A drone's 74 x 204 x 44 mm battery, 1.4 kg, hangs through its floor in this part, which also carries landing loads from the legs to the frame's corners. From the centre of the floor's underside: the opening is 78.2 x 208.2 mm; M3 holes lie at (±44, ±60) and (±44, ±99); a 124 x 40 x 5 mm cross beam has its top 6 mm below, with screws at (±57, ±15) and a lead passing at x = 45; circuit boards stand above the floor from 39.5 mm either side, between y = -56 and 68; and the pack's leads drop out at (-21, 96). Two straps, 20 x 2 mm, run round pack and tray through notches at y = ±80, where the opening is 83.6 mm wide over a length of 23 mm; they hold the pack on a 2 mm pad level with the beam's top, each leg pushes up with 105 N, and 100 are needed a year.

The floor's opening leaves only strips beside the battery, so the tray's side walls have to be the girders. They are 1.5 mm thick and 39 mm high at the beam. With 105 N in the middle of each and the outer screws 198 mm apart, the moment is 5.2 N m, about 14 MPa, which PA12 stands.

At 100 a year such a deep thin box is sintered, not moulded. The pack has 0.3 mm of play on each side, and the rim inside is chamfered to lead it in. The outside is 77.6 mm wide, 0.7 mm from the boards.

Eight lugs under the floor take M3 inserts. The bottom is cut away where the beam lies, so the beam itself is the floor there. Two saddles fill the 6 mm above it, with 5.2 mm holes for metal spacers, so the screws don't clamp nylon. They have windows for the lead. Four openings in the bottom let out heat, and one passes the pack's leads.

The model, in CadQuery:

```python
"""Battery tray. Guides the pack on all four sides and keeps it off boards and leads. Lugs and two saddles lie under the floor; the leg beam is the middle of its bottom. The origin is at the height of the arms' axis, 19 mm above the floor's underside."""

import math
import cadquery as cq

ARM_Z = 210                                    # arms' axis over the ground
CORNERS = [(-1, -1), (1, -1), (-1, 1), (1, 1)]
SPACER_SEAT = 5.2
PRINT_PLAY = 0.3
PLATE_T, FRAME_HALF = 2, 17
FLOOR_Z = -FRAME_HALF - PLATE_T
PACK_W = 74
PACK_L = 204
TRAY_WALL, TRAY_SEAT, TRAY_TOP, TRAY_LEAD = 1.5, -25, 14, 0.8
TRAY_W, TRAY_L, TRAY_Z = PACK_W + 2 * (PRINT_PLAY + TRAY_WALL), PACK_L + 2 * (PRINT_PLAY + TRAY_WALL), TRAY_SEAT - TRAY_WALL
TRAY_LUGS, TRAY_LUG_W = [(sx * 44, sy * y) for sx, sy in CORNERS for y in (60, 99)], 8
TRAY_VENTS, TRAY_VENT = [(sx * 29, sy * 46) for sx, sy in CORNERS], (12, 42)
PACK_LEADS, PACK_WINDOW = (-21, 96), (24, 12)          # the pack's plug drops through to the belly
SKID_X = 106
LEG_SPLAY = 20
FOAM_D = 25
SKID_Z = FOAM_D / 2
BEAM_L = 124
BEAM_W = 40
BEAM_T = 5
BEAM_Z = TRAY_SEAT - BEAM_T
LEG_WINDOW = (12, 18)
WINDOW_R = 4
LEG_SPAN = (ARM_Z + BEAM_Z - SKID_Z) / math.cos(math.radians(LEG_SPLAY))       # skid's axis to the beam
LEG_X = SKID_X - LEG_SPAN * math.sin(math.radians(LEG_SPLAY))
LEG_SCREWS = (24, 30)
SIDES = (-1, 1)


def level(z):
    return cq.Workplane("XY", origin=(0, 0, z))


def bores(places, d, low, high):
    return level(low).pushPoints(places).circle(d / 2).extrude(high - low)


def windows(places, size, radius, low, high):
    """Openings with round corners."""
    return level(low).pushPoints(places).rect(*size).extrude(high - low).edges("|Z").fillet(radius)


LEG_PLACES = [(s * LEG_X, 0) for s in SIDES]
BEAM_HOLES = [(sx * (LEG_X + LEG_SCREWS[0] / 2), sy * LEG_SCREWS[1] / 2) for sx in SIDES for sy in SIDES]

# Outer body, with the saddles and the lugs running across it
body = level(TRAY_Z).rect(TRAY_W, TRAY_L).extrude(TRAY_TOP - TRAY_Z).edges("|Z").fillet(TRAY_WALL + PRINT_PLAY)
saddles = level(TRAY_SEAT).rect(BEAM_L, BEAM_W).extrude(FLOOR_Z - TRAY_SEAT)
lugs = (
    level(TRAY_Z)
    .pushPoints([(0, y) for x, y in TRAY_LUGS if x > 0])
    .slot2D(2 * abs(TRAY_LUGS[0][0]) + TRAY_LUG_W, TRAY_LUG_W)
    .extrude(FLOOR_Z - TRAY_Z)
)

# Room for the pack, with a lead-in around the inside of the rim
pack = level(TRAY_SEAT).rect(TRAY_W - 2 * TRAY_WALL, TRAY_L - 2 * TRAY_WALL).extrude(TRAY_TOP - TRAY_SEAT)
rim_x, rim_y = (TRAY_W - TRAY_WALL) / 2, (TRAY_L - TRAY_WALL) / 2
tray = (
    body.union(saddles)
    .union(lugs)
    .cut(pack)
    .faces(">Z")
    .edges(cq.selectors.BoxSelector((-rim_x, -rim_y, TRAY_TOP - 1), (rim_x, rim_y, TRAY_TOP + 1)))
    .chamfer(TRAY_LEAD)
)

# Gap for the leg beam, openings and screw holes
result = (
    tray.cut(level(TRAY_Z).rect(BEAM_L, BEAM_W + 2 * PRINT_PLAY).extrude(TRAY_SEAT - TRAY_Z))
    .cut(windows(TRAY_VENTS, TRAY_VENT, WINDOW_R, TRAY_Z, TRAY_SEAT))
    .cut(windows([PACK_LEADS], PACK_WINDOW, 2, TRAY_Z, TRAY_SEAT))
    .cut(windows(LEG_PLACES, LEG_WINDOW, WINDOW_R, TRAY_SEAT, FLOOR_Z))
    .cut(bores(BEAM_HOLES, SPACER_SEAT, TRAY_SEAT, FLOOR_Z))
    .cut(bores(TRAY_LUGS, 4, TRAY_Z, FLOOR_Z))
)
```
